Behind the battery of a micro quadcopter, a GPS module and three antennas need one holder that survives crashes. 500 a year; the shop can't print flexible plastics.

Datum: midway between two columns, on the lower deck's top face.

- Columns: 4 mm diameter, 8 mm to each side, 23 mm high. The holder goes on from above before the upper deck closes them. That deck reaches 3.1 mm behind the datum.
- GPS module: 17 × 12.5 × 5 mm, up to 10 g, so 0.5 N in a 5 g turn. It should lie level when the craft leans 25° forward. Its lead runs forward between the columns.
- Video antenna: stem 3.5 to 4 mm.
- Two receiver antennas in 2.9 to 3 mm tubes, roughly at right angles to each other.
- Propellers sweep 65 mm circles centred 46.5 mm to each side and 6.7 mm forward.
- Everything is fitted and freed by hand, outdoors.

A flexible material can grip every item without screws and bend in a crash, so this is one TPU moulding.

Two 20 mm sleeves slide over the columns. Three ribs in each are 0.25 mm tight on the diameter. The tray behind slopes by 25°, which levels the module in forward flight. Its pocket is 0.1 mm small each way. The module tilts in under a hood and snaps past a lip that overlaps it by 0.8 mm. An estimated 2.5 N draws the lip back, well above the 0.5 N load; this is to be tested.

A well and a 6 mm wide passage lead the cable forward. The split clip narrows from 3.8 to 3.3 mm for the video antenna. Two tubes stand 86° apart, with bores that step from 3.1 to 2.7 mm.

The tool parts on the middle plane and has four slides. The splayed bores match none of their directions, so they are drilled afterwards.

The part in CadQuery (millimetres):

```python
"""Tail holder. The origin is midway between the columns, on the holder's underside, 1.5 mm above the lower deck; +y points rearward."""

import cadquery as cq
from math import cos, radians, sin, tan

BAY_H = 23
COLUMN_X = 8
COLUMN_D = 4
SLEEVE_D, SLEEVE_H = 7, 20
SLEEVE_BORE, SLEEVE_RIB_W = 4.3, 0.8  # three ribs in each bore
SLEEVE_GRIP = 0.25  # the ribs stand this much under the column, and the soft sleeve gives
SLEEVE_MOUTH = 5  # lead-in
SLEEVE_SCOOP, SCOOP_EDGE_R = [(-4.5, 17.2), (-0.5, 13, 6), (-1.1, 3.6, 4), (-4.5, 0.8)], 0.4
TRAY_END, TRAY_TILT = (32, 4.8), 25  # places on the tray are (along it from this end, above its rim)
TRAY_W, TRAY_WALL, TRAY_CORNER, POCKET_R = 16.2, 1.3, 2, 0.8
HOOD_FROM, HOOD_TO, HOOD_T, HOOD_RAMP, HOOD_EDGE_R = 16, 20.4, 1.4, 2.2, 1
PROW = 23.6  # the hood's slanted front faces meet here
SHOULDER = (8.6, 11.6)
KEEL_X, KEEL_Y = 5.6, 11.5
GPS = (17, 12.5, 5)  # the module that the pocket takes
GPS_GRIP = 0.1  # the pocket is this much smaller each way
GPS_AT = (3, -6)  # the module's lower rear edge, so low that its top passes under the lip
GPS_DIP, GPS_STOP, GPS_RELIEF = 1.2, 1.5, 1  # room under the hood to tilt it in, below and above the front stop
HOOD_MOUTH = (1.9, 0.9)  # bevel under the hood's edge
LIP_W, LIP_OVER, LIP_LAND, LIP_LEAD = 6, 0.8, 0.2, 0.8  # the lip snaps over the module, and a fingernail frees it
FLOOR_WINDOW_Y, FLOOR_WINDOW, FLOOR_WINDOW_CORNER = 22.3, (9, 7.6), 1.4
WELL_Y, WELL, WELL_R, WELL_TOP = 13.2, (8.6, 6), 1, -2.5  # room for the module's lead; its core leaves downward, so it has no floor
LEAD_W, LEAD_H = 6, 9  # the lead's way from the well to the bay
CROSS_HOLE_D, CROSS_HOLE = 4.5, (13.6, 3.5)
WAIST = [(8.2, 1), (KEEL_X, KEEL_Y)]  # joins the sleeves to the tray
SADDLE_FRONT = [(5.6, 19.4), (1.5, 14.5)]  # the waist's ridge before the clip, and the foot of its slope
ARCH = [(6.3, -SLEEVE_D), (6.3, 2.5, 3), (4.7, 8.8, 2)]  # the hollow front between the sleeves, seen from below
ARCH_ROOF = [(-SLEEVE_D, 15.5), (5, 15.5), (9.5, 13.5)]
CLIP_AT, CLIP_TOP = 24.9, 8.1
CLIP_D, CLIP_SLIT, CLIP_JAW_R, CLIP_ROOT_R = 6.8, 2.4, 0.6, 2.5
CLIP_BORE, CLIP_THROAT, CLIP_L = 3.8, 3.3, 13  # it narrows under the collar, to grip an antenna's stem of 3.5 to 4
CLIP_COLLAR_D, CLIP_COLLAR_H, CLIP_COLLAR_R = 8, 2.8, 0.9
TUBE_END, TUBE_SPLAY, TUBE_LEAN = (10.5, 8.4, 18.1), 43, 47
TUBE_D, TUBE_L = 7, 5.8
TUBE_BORE = 3.1
TUBE_THROAT, TUBE_THROAT_AT, TUBE_BORE_L = 2.7, 4.5, 11  # it narrows, to grip an antenna's tube of 2.9 to 3


def outline(corners):
    """A sketch from corners; those with a third number are rounded to that radius."""
    points = [cq.Vector(c[0], c[1], 0) for c in corners]
    sketch = cq.Sketch().face(cq.Wire.makePolygon(points, close=True))
    for x, y, radius in (c for c in corners if len(c) == 3):
        sketch = sketch.vertices(cq.NearestToPointSelector((x, y, 0))).fillet(radius).reset()
    return sketch


def both_sides(half):
    """The whole outline from its left half."""
    return half + [(-x, *rest) for x, *rest in half[::-1] if x]


def above(plane, offset=0):
    """All the space above a plane."""
    return cq.Workplane(plane).workplane(offset=offset).rect(8 * BAY_H, 8 * BAY_H).extrude(4 * BAY_H)


RIM = cq.Plane(
    origin=(0, *TRAY_END), xDir=(-1, 0, 0), normal=(0, sin(radians(TRAY_TILT)), cos(radians(TRAY_TILT)))
)  # its y runs forward, up the tray
CLIP = cq.Plane(origin=RIM.toWorldCoords((0, CLIP_AT, CLIP_TOP)), xDir=RIM.xDir, normal=RIM.zDir)
TUBES = [
    cq.Plane(
        origin=(side * TUBE_END[0], *TUBE_END[1:]),
        normal=(
            side * sin(radians(TUBE_SPLAY)),
            cos(radians(TUBE_SPLAY)) * sin(radians(TUBE_LEAN)),
            cos(radians(TUBE_SPLAY)) * cos(radians(TUBE_LEAN)),
        ),
    )
    for side in (1, -1)
]
GPS_FRONT, GPS_TOP = GPS_AT[0] + GPS[0] - GPS_GRIP, GPS_AT[1] + GPS[2] - GPS_GRIP


def side_view(along, above_rim, *radius):
    """A place on the tray as (rearward, up)."""
    point = RIM.toWorldCoords((0, along, above_rim))
    return point.y, point.z, *radius


def tail_tray():
    """The sloping tray with its hood and the clip's root, cut back to a keel underneath."""
    half, tilt = TRAY_W / 2, radians(TRAY_TILT)
    front = cq.Plane(origin=(0, KEEL_Y, 0), normal=(0, SHOULDER[1], KEEL_Y - SHOULDER[0]))
    tray = (
        cq.Workplane(RIM)
        .workplane(offset=HOOD_T)
        .placeSketch(outline(both_sides([(half - TRAY_CORNER, 0), (half, TRAY_CORNER), (half, 2 * PROW)])))
        .extrude(-SLEEVE_H)
        .faces(cq.DirectionMinMaxSelector(RIM.zDir))
        .edges(cq.ParallelDirSelector(RIM.yDir))
        .fillet(HOOD_EDGE_R)
        .intersect(above(cq.Plane.XY()))
        .intersect(above(front))
    )

    root, neck = HOOD_T - CLIP_TOP, CLIP_D / 2
    bend = CLIP_ROOT_R * (1 - cos(radians(45)))
    clip_root = (
        cq.Workplane(cq.Plane(origin=CLIP.origin, xDir=CLIP.xDir, normal=-CLIP.yDir))
        .moveTo(0, root)
        .lineTo(neck + CLIP_ROOT_R, root)
        .threePointArc((neck + bend, root + bend), (neck, root + CLIP_ROOT_R))
        .lineTo(0, root + CLIP_ROOT_R)
        .close()
        .revolve(360, (0, 0), (0, 1))
    )
    opening = (
        cq.Workplane("YZ")
        .placeSketch(outline([side_view(*corner) for corner in (
            (-1, 0), (HOOD_FROM - HOOD_RAMP / 3, 0, HOOD_RAMP), (HOOD_FROM + HOOD_RAMP / 3, 2 * HOOD_T), (-1, 2 * HOOD_T))]))
        .extrude(TRAY_W, both=True)
    )
    tray = tray.union(clip_root).cut(opening)

    for side in (1, -1):
        shoulder = cq.Vector(side * half, *SHOULDER)
        heel = cq.Vector(side * half, TRAY_END[0] - TRAY_END[1] * tan(tilt) - TRAY_CORNER / cos(tilt), 0)
        hood_corner = cq.Vector(side * half, *side_view(HOOD_TO, HOOD_T))
        prow = cq.Vector(0, *side_view(PROW, HOOD_T))
        for a, b in ((cq.Vector(side * KEEL_X, KEEL_Y, 0), heel), (hood_corner, prow)):
            tray = tray.cut(above(cq.Plane(origin=shoulder, normal=(a - shoulder).cross(b - shoulder) * side)))
    return tray


def tail_waist():
    """The wall from the tray to the sleeves; it rises to a saddle, on whose flanks the tubes stand."""
    waist = cq.Workplane("XY").placeSketch(outline(both_sides(WAIST))).extrude(SLEEVE_H)
    for tube in TUBES:
        waist = waist.union(cq.Workplane(tube).workplane(offset=-TUBE_L).circle(TUBE_D / 2).extrude(-TUBE_L / 2))
    for tube in TUBES:
        waist = waist.cut(above(tube, -TUBE_L))
    ridge, foot = (cq.Vector(0, *point) for point in SADDLE_FRONT)
    slope = cq.Plane(origin=ridge, normal=cq.Vector(1, 0, 0).cross(ridge - foot))
    return waist.cut(above(slope)).cut(above(cq.Plane.XY(), ridge.z))


def tail_clip():
    """The split clip for the video antenna, with a collar round its mouth; the lead passes the slit."""
    neck, collar, mouth, throat = (across / 2 for across in (CLIP_D, CLIP_COLLAR_D, CLIP_BORE, CLIP_THROAT))
    clip = (
        cq.Workplane("XZ")
        .placeSketch(outline([
            (neck, -CLIP_L), (neck, -CLIP_COLLAR_H, CLIP_JAW_R), (collar, collar - neck - CLIP_COLLAR_H, CLIP_COLLAR_R), (collar, 0, CLIP_COLLAR_R),
            (mouth, 0, CLIP_COLLAR_R), (throat, -2 * CLIP_COLLAR_H, CLIP_L), (throat, -CLIP_L)]))
        .revolve(360, (0, 0), (0, 1))
        .cut(cq.Workplane("XY").box(CLIP_SLIT, CLIP_L, 3 * CLIP_L, centered=(True, False, True)))
        .faces("|X")
        .edges("not <Z")
        .fillet(CLIP_JAW_R)
    )
    return cq.Workplane(obj=clip.val().moved(CLIP.location))


def gps_pocket():
    """The module goes in nose first under the hood, and is pressed down past the lip; it then lies between lip and front stop."""
    rear, floor = GPS_AT
    level = floor + (rear - TRAY_WALL) * tan(radians(TRAY_TILT))
    tip = rear + LIP_OVER
    lip = (
        cq.Workplane("YZ")
        .placeSketch(outline([side_view(*corner) for corner in (
            (0, 0), (tip - LIP_LEAD, 0), (tip, GPS_TOP + LIP_LAND), (tip, GPS_TOP), (rear, GPS_TOP), (rear, 2 * floor), (0, 2 * floor))]))
        .extrude(LIP_W / 2, both=True)
    )
    return (
        cq.Workplane("YZ")
        .placeSketch(outline([side_view(*corner) for corner in (
            (TRAY_WALL, 2 * HOOD_T), (TRAY_WALL, level), GPS_AT, (HOOD_FROM, floor), (GPS_FRONT, floor - GPS_DIP), (GPS_FRONT, floor + GPS_STOP),
            (GPS_FRONT + GPS_RELIEF, GPS_TOP), (HOOD_FROM + HOOD_MOUTH[0], GPS_TOP), (HOOD_FROM, GPS_TOP + HOOD_MOUTH[1]), (HOOD_FROM, 2 * HOOD_T))]))
        .extrude((GPS[1] - GPS_GRIP) / 2, both=True)
        .edges(cq.ParallelDirSelector(RIM.zDir))
        .edges(">Y")
        .fillet(POCKET_R)
        .cut(lip)
    )


def tail_hollows():
    """What is open to the underside: the arch, the well, the lead's way between them, and the window in the tray's floor."""
    well = cq.Workplane("XY").center(0, WELL_Y).rect(*WELL).extrude(SLEEVE_H).edges("|Z").fillet(WELL_R)
    window = (
        cq.Workplane("XY")
        .center(0, FLOOR_WINDOW_Y)
        .rect(*FLOOR_WINDOW)
        .extrude(SLEEVE_H)
        .edges("|Z")
        .chamfer(FLOOR_WINDOW_CORNER)
    )
    roof = (
        cq.Workplane("YZ")
        .polyline([*ARCH_ROOF, (ARCH_ROOF[-1][0], BAY_H), (ARCH_ROOF[0][0], BAY_H)])
        .close()
        .extrude(TRAY_W, both=True)
    )
    arch = cq.Workplane("XY").placeSketch(outline(both_sides(ARCH))).extrude(SLEEVE_H).cut(roof)
    lead = (
        cq.Workplane("XZ")
        .placeSketch(outline(both_sides([(LEAD_W / 2, 0), (LEAD_W / 2, LEAD_H, LEAD_W / 3)])))
        .extrude(-WELL_Y)
    )
    return well.union(window).cut(above(RIM, WELL_TOP)).union(arch).union(lead)


def tail_sleeve():
    """One sleeve, opened at the front by a scoop."""
    scoop = cq.Workplane("YZ").placeSketch(outline(SLEEVE_SCOOP)).extrude(SLEEVE_D, both=True)
    return (
        cq.Workplane("XY")
        .circle(SLEEVE_D / 2)
        .extrude(SLEEVE_H)
        .rotate((0, 0, 0), (0, 0, 1), 90)
        .cut(scoop)
        .edges("not(%CIRCLE or %LINE)")
        .fillet(SCOOP_EDGE_R)
    )


def sleeve_bore():
    ribs = (
        cq.Workplane("XY")
        .polarArray(SLEEVE_BORE / 2, -90, 360, 3)
        .rect(SLEEVE_BORE / 2, SLEEVE_RIB_W)
        .extrude(SLEEVE_H)
    )
    return (
        cq.Workplane("XY")
        .circle(SLEEVE_BORE / 2)
        .extrude(SLEEVE_H)
        .cut(ribs)
        .union(cq.Workplane("XY").circle((COLUMN_D - SLEEVE_GRIP) / 2).extrude(SLEEVE_H))
        .union(cq.Workplane(obj=cq.Solid.makeCone(SLEEVE_MOUTH / 2, 0, SLEEVE_MOUTH / 2)))
    )


def tail_moulding():
    clip_way = (
        cq.Workplane(CLIP)
        .circle((CLIP_D + CLIP_THROAT) / 4)
        .extrude(-CLIP_L)
        .union(cq.Workplane(CLIP).center(0, CLIP_L / 2).rect(CLIP_SLIT, CLIP_L).extrude(-CLIP_L))
    )
    tail = tail_tray().union(tail_waist()).cut(clip_way).union(tail_clip())
    for tube in TUBES:  # for the receiver's antennas
        tail = tail.union(cq.Workplane(tube).circle(TUBE_D / 2).extrude(-TUBE_L))
    tail = tail.cut(tail_hollows())
    sleeve, bore = tail_sleeve(), sleeve_bore()
    for x in (COLUMN_X, -COLUMN_X):
        tail = tail.union(sleeve.translate((x, 0, 0)))
    for x in (COLUMN_X, -COLUMN_X):
        tail = tail.cut(bore.translate((x, 0, 0)))
    cross_hole = cq.Workplane("YZ").center(*CROSS_HOLE).circle(CROSS_HOLE_D / 2).extrude(TRAY_W, both=True)
    return tail.cut(gps_pocket()).cut(cross_hole)


result = tail_moulding()
for tube in TUBES:
    result = result.copyWorkplane(cq.Workplane(tube)).cboreHole(TUBE_THROAT, TUBE_BORE, TUBE_THROAT_AT, TUBE_BORE_L)
```
